The rear of an underwater vehicle's thruster pod needs a closure that holds motor, shaft bearings and shaft seal in line at 15.3 bar and lets water flow smoothly to the propeller. Measured aft from the end of the pod tube (46 mm bore, 52 mm outside), a clamp ring of 48.3 mm bore lies from 3 to 11 mm and a guard with 7 mm of M48 x 1 internal thread follows, with water inlets from 20 to 61 mm; inside, the 26 mm motor's face is at 16 mm, on a mount with a 28.5 mm flange to 20 mm, M15 x 1 thread from 23.5 to 29 mm and a nose at 33 mm that must clamp two 13 mm bearings reaching to 46 mm. A seal cartridge for a 14 mm bore has its inner end at 50 mm and a 15.5 mm collar from 58 mm on, the shaft is 4 mm thick, the mount is tightened to 4 N m, and 600 closures are made a year.

Motor, bearings and seal must share one axis, so I turn the part from aluminium bar, with the motor-side bores cut first. It is hard anodised for the sea.

A 45.9 mm spigot enters the pod with one O-ring. Under its groove 1.6 mm of wall remains, and the hoop stress is 1.53 × 43.2 / (2 × 1.6) = 21 MPa. A 52 mm flange, 3 mm thick, is held between pod and clamp ring.

Inside, the floor of the pocket for the mount's flange lies 2.5 mm beyond the flange, so the mount's nose meets the bearings first and clamps them against an 11 mm shoulder. A 2 mm wall with a 5 mm shaft hole separates them from the cartridge. The cartridge's seat is 7.5 mm deep, so it lands on the floor before its collar touches.

Outside, the body narrows from 46 to 18 mm and leads the water from the inlets to the propeller.

CAD program (CadQuery, mm):

```python
"""Tail cone. z runs aft from the motor's face."""

import cadquery as cq

GROOVE_DEEP = 1.4
GROOVE_WIDE = 2.5
SPIGOT_PLAY = 0.1
FINE = 1  # pitch of the fine threads
POD_D = 52
POD_BORE = 46
POD_Y = (21, 115)
MOUNT_SEAT_D = 28.6  # leaves room for a tubular peg key over the motor
MOUNT_BORE = 11
MOUNT_THREAD = 15
MOUNT_FLOOR_S = 6.5
MOUNT_THREAD_S = (7.5, 13)
COUPLING_S = (6.8, 17)
SHAFT_D = 4
BEARING_D = 13  # two 624 ball bearings in one bore carry the shaft
BEARING_S = (COUPLING_S[1], 30)  # over both
SEAT_D = 14
SEAT_S = (34, 41.5)
MOTOR_Y = 131
CONE_Y = 107
CONE_BORE = 40
CONE_TIP_D = 18
CONE_TIP_L = 5
CLAMP_Y = (118, 126)
NOZZLE_THREAD = 48
NOZZLE_THREAD_L = 7


def half_section(*corners):
    """The half section of a turned piece, from corners (diameter, z) or (diameter, z, chamfer)."""
    plain = [cq.Vector(c[0] / 2, c[1]) for c in corners]
    points = []
    for k, (corner, here) in enumerate(zip(corners, plain)):
        beside = (plain[k - 1], plain[(k + 1) % len(plain)])
        points += [here + (other - here).normalized() * corner[2] for other in beside] if len(corner) == 3 else [here]
    return cq.Workplane("XZ").polyline(points).close()


def groove_root(bore):
    return bore - 2 * GROOVE_DEEP


def spigot_groove(bore, z, play=SPIGOT_PLAY):
    """The corners of an O-ring groove in a spigot, from z upward."""
    land, root = bore - play, groove_root(bore)
    return (land, z), (root, z), (root, z + GROOVE_WIDE), (land, z + GROOVE_WIDE)


def train_bore():
    """The cone's bore from the tip inward: cartridge seat, bearing seat, mount thread, mount seat."""
    wall, thread_end = SEAT_S[0] - 2, MOUNT_THREAD_S[1] + 1.5
    return ((SEAT_D + 1, SEAT_S[1]), (SEAT_D, SEAT_S[1] - 1.2), (SEAT_D, SEAT_S[0]), (SHAFT_D + 1, SEAT_S[0]), (SHAFT_D + 1, wall), (MOUNT_BORE, wall), (MOUNT_BORE, BEARING_S[1]),
            (BEARING_D, BEARING_S[1]), (BEARING_D, BEARING_S[0] - 0.5), (MOUNT_THREAD - FINE, BEARING_S[0] - 1), (MOUNT_THREAD - FINE, thread_end), (MOUNT_THREAD, thread_end),
            (MOUNT_THREAD, MOUNT_FLOOR_S), (MOUNT_SEAT_D, MOUNT_FLOOR_S))


front, flange, seat, nozzle = (y - MOTOR_Y for y in (CONE_Y, POD_Y[1], *CLAMP_Y))
relief, end = NOZZLE_THREAD - 1.6, nozzle + NOZZLE_THREAD_L
cone = half_section((CONE_BORE, front, 0.5), (POD_BORE - SPIGOT_PLAY, front, 0.8), *spigot_groove(POD_BORE, front + 2.5), (POD_BORE - SPIGOT_PLAY, flange), (POD_D, flange, 0.3),
                    (POD_D, seat, 0.3), (NOZZLE_THREAD, seat), (NOZZLE_THREAD, nozzle - 1), (relief, nozzle - 1), (relief, nozzle + 1.5), (NOZZLE_THREAD, nozzle + 1.5),
                    (NOZZLE_THREAD, end - 1), (NOZZLE_THREAD - 2, end), (CONE_TIP_D, SEAT_S[1] - CONE_TIP_L), (CONE_TIP_D, SEAT_S[1], 0.3),
                    *train_bore(), (MOUNT_SEAT_D, -1, 0.5), (CONE_BORE, -1)).revolve(360, (0, 0, 0), (0, 1, 0))

result = cone
```
